A prosthetic thumb presses cards, keys and jars with up to 31 N, and its hard nylon end link would let them slip. Design the soft part that touches them.

From the joint's axis, with x to the tip and z out of the back, the link offers a tapered core from x 24 to 45. It starts 14.6 wide, from z -5.4 to 5.5, and ends 10.2 wide, from z -5.1 to -0.1, with a dome. Behind the core, the palm side is cut back along a line from x 12.5, z -4.6 through x 17.5, z -2.2 to x 27.2, z -0.6. The link's skin stops on the back at about x 29; there it is 18 wide and reaches z 7. Your surface should carry that skin on without a step, to a tip no further than x 50.

Expect 40 N at worst, sweat, and wear on the tip. We build 150 thumbs a year.

This is a cap of NBR, compression moulded over a metal core of the link's shape, then bonded on. A press mould with a core is cheap enough for 150 a year. The taper alone does not free the cap, because its palm side hooks up 4.3 mm behind the core's rear face, from z -5.4 to -1.1 at x 24. That heel is bent down clear of the core first, and then the cap is drawn off toward the tip; it goes onto the link the same way. NBR stretches enough for this, but it must be done gently, since the rubber under the core's rear edge is only about 0.8 mm thick and could tear.

Outside, the cap carries on the link's skin and closes in a dome at x 48. Where the thumb presses, near x 35, the surface lies at z -7.7 and the core at -5.2. That gives 2.5 mm of rubber to settle round a card's edge. The tip has 3 mm, since it wears first.

The palm side reaches back to x 12.5, so that a key held across the thumb also lies on rubber. It fills the cut-back there, up to about 5 mm thick just behind the core. Where the core begins, the rubber thins to about 0.8 mm; I accept that, because the main pressing point lies further forward. On the back, the cap ends in a slanting edge.

The model, in FreeCAD:

```python
"""Thumb pad."""

import math
import FreeCAD as App
import Part
from FreeCAD import Vector

FAR = 60  # past any skin
THUMB_END_ROWS = [
    (-7.2, -8.5, 8.5, -7.3, 7.4, 3, 0), (8, -8.7, 8.7, -6.6, 7.8, 3, 0), (20, -9, 9, -5.8, 7.8, 2.8, 0), (27, -9, 9, -6.6, 7.2, 2.5, 0),
    (35, -8.6, 8.6, -7.7, 4.7, 2.3, -1.5), (39, -7.8, 7.8, -7.4, 3, 2.2, -2.5), (48, -6.8, 6.8, -6.8, 1.6, 2.2, -3)]
TIP_DOME = (3.6, "dome")
TIP_WALL = 1.7
THUMB_PAD_SIDE = [(30.5, 10), (27.2, -0.6), (17.5, -2.2), (12.5, -4.6), (12.5, -12), (55, -12), (55, 10)]


def spline(points, start, end):
    """A cubic edge through the points at parameters 0, 1, 2..., with the given derivatives at its ends."""
    last = len(points) - 1
    factors, terms = [0], [start]
    for k in range(1, last):
        factors.append(1 / (4 - factors[-1]))
        terms.append(((points[k + 1] - points[k - 1]) * 3 - terms[-1]) * factors[-1])
    ways = [end]
    for factor, term in zip(factors[::-1], terms[::-1]):
        ways.append(term - ways[-1] * factor)
    ways = ways[::-1]
    poles = [points[0], points[0] + start * (1 / 3)]
    for k in range(1, last):
        poles.append((points[k] + ways[k] * (1 / 3)) * 2 - (points[k + 1] - ways[k + 1] * (1 / 3)))
    poles += [points[-1] - end * (1 / 3), points[-1]]
    curve = Part.BSplineCurve()
    curve.buildFromPolesMultsKnots(poles, [4] + [1] * (last - 1) + [4], [float(k) for k in range(last + 1)], False, 3)
    return curve.toShape()


def section(x, y0, y1, z0, z1, n, mid):
    """The outline across X at x: y0 to y1 wide at height mid, z0 to z1 high. n: 2 an ellipse, 3 full, 6 nearly square."""
    y, half, edges = (y0 + y1) / 2, (y1 - y0) / 2, []
    for high in (z1 - mid, z0 - mid):
        turns = [k * math.pi / 400 for k in range(401)]
        rise = [abs(math.sin(t)) ** (2 / n) if 0 < k < 400 else 0 for k, t in enumerate(turns)]
        fine = [Vector(x, y + half * math.copysign(abs(math.cos(t)) ** (2 / n), math.cos(t)), mid + high * r) for t, r in zip(turns, rise)]
        run = [0]
        for a, b in zip(fine, fine[1:]):
            run.append(run[-1] + (b - a).Length)
        points = [fine[0]]
        for k in range(1, 12):
            s = run[-1] * k / 12
            i = next(i for i in range(400) if run[i + 1] > s)
            points.append(fine[i] + (fine[i + 1] - fine[i]) * ((s - run[i]) / (run[i + 1] - run[i])))
        points.append(fine[-1])
        way = Vector(0, 0, math.copysign(run[-1] / 12, high))
        edges.append(spline(points, way, way * -1))
    return Part.Wire(edges)


def rounded(s, depth, how):
    """Rows that close the end s over depth: a "dome", or a barrel about "y"."""
    x, y0, y1, z0, z1, n, mid = s
    y, out = (y0 + y1) / 2, []
    for f in (0.12, 0.2, 0.3, 0.4, 0.5, 0.6, 0.7, 0.8, 0.87, 0.93, 0.97, 0.99, 1):
        fy, fz = {"dome": (f, f), "y": (1, f)}[how]
        out.append((x + depth * (1 - math.sqrt(1 - f * f)), y + (y0 - y) * fy, y + (y1 - y) * fy, mid + (z0 - mid) * fz, mid + (z1 - mid) * fz, n, mid))
    return out


def even(rows):
    """Rows at even steps, on curves that pass through the given ones and never overshoot them: a loft through uneven sections bulges."""
    steps = [math.hypot(b[0] - a[0], max(abs(v - u) for u, v in zip(a[1:5], b[1:5]))) for a, b in zip(rows, rows[1:])]
    rates = [[(v - u) / h for u, v in zip(a, b)] for a, b, h in zip(rows, rows[1:], steps)]
    slopes = [rates[0], *([2 * p * q / (p + q) if p * q > 0 else 0 for p, q in zip(a, b)] for a, b in zip(rates, rates[1:])), rates[-1]]
    out, count = [], min(max(round(sum(steps) / 15), 20), 40)
    for i in range(count):
        s, k = i * sum(steps) / (count - 1), 0
        while k < len(steps) - 1 and s > steps[k]:
            s, k = s - steps[k], k + 1
        t, h = s / steps[k], steps[k]
        out.append([(1 + 2 * t) * (1 - t) ** 2 * a + t * (1 - t) ** 2 * h * p + t * t * (3 - 2 * t) * b + t * t * (t - 1) * h * q
                    for a, b, p, q in zip(rows[k], rows[k + 1], slopes[k], slopes[k + 1])])
    return out


def laid(rows, start, end):
    rows = [(*r[:6], r[6] if len(r) > 6 else (r[3] + r[4]) / 2) for r in rows]
    if start:
        rows = rounded(rows[0], start[0], start[1]) + rows[1:]
    if end:
        rows = rows[:-1] + rounded(rows[-1], -end[0], end[1])[::-1]
    return even(rows)


def body(rows, start=None, end=None):
    """A smooth solid along X through the rows; start and end close it."""
    return Part.makeLoft([section(*row) for row in laid(rows, start, end)], True, False, False, 8)


def across(points, half_width):
    outline = Part.makePolygon([Vector(x, -half_width, z) for x, z in points + points[:1]])
    return Part.Face(outline).extrude(Vector(0, 2 * half_width, 0))


def end_skin(rows):
    return body(rows, start=(-rows[0][0], "y"), end=TIP_DOME)


def tip_core(rows):
    """The tapered spigot on which a pad is bonded."""
    root, tip = rows[3], rows[-1]
    return body([(root[0] - 3, root[1] + TIP_WALL, root[2] - TIP_WALL, root[3] + 1.2, root[4] - TIP_WALL, 2.4),
                 (tip[0] - 3, tip[1] + TIP_WALL, tip[2] - TIP_WALL, root[3] + 1.5, tip[4] - TIP_WALL, 2.2)], end=(3, "dome"))


skin = end_skin(THUMB_END_ROWS)
rows = THUMB_END_ROWS
pad_side = THUMB_PAD_SIDE

pad = skin.common(across(pad_side, FAR))
pad = pad.cut(tip_core(rows)).removeSplitter()

result = pad
Part.show(result)
```
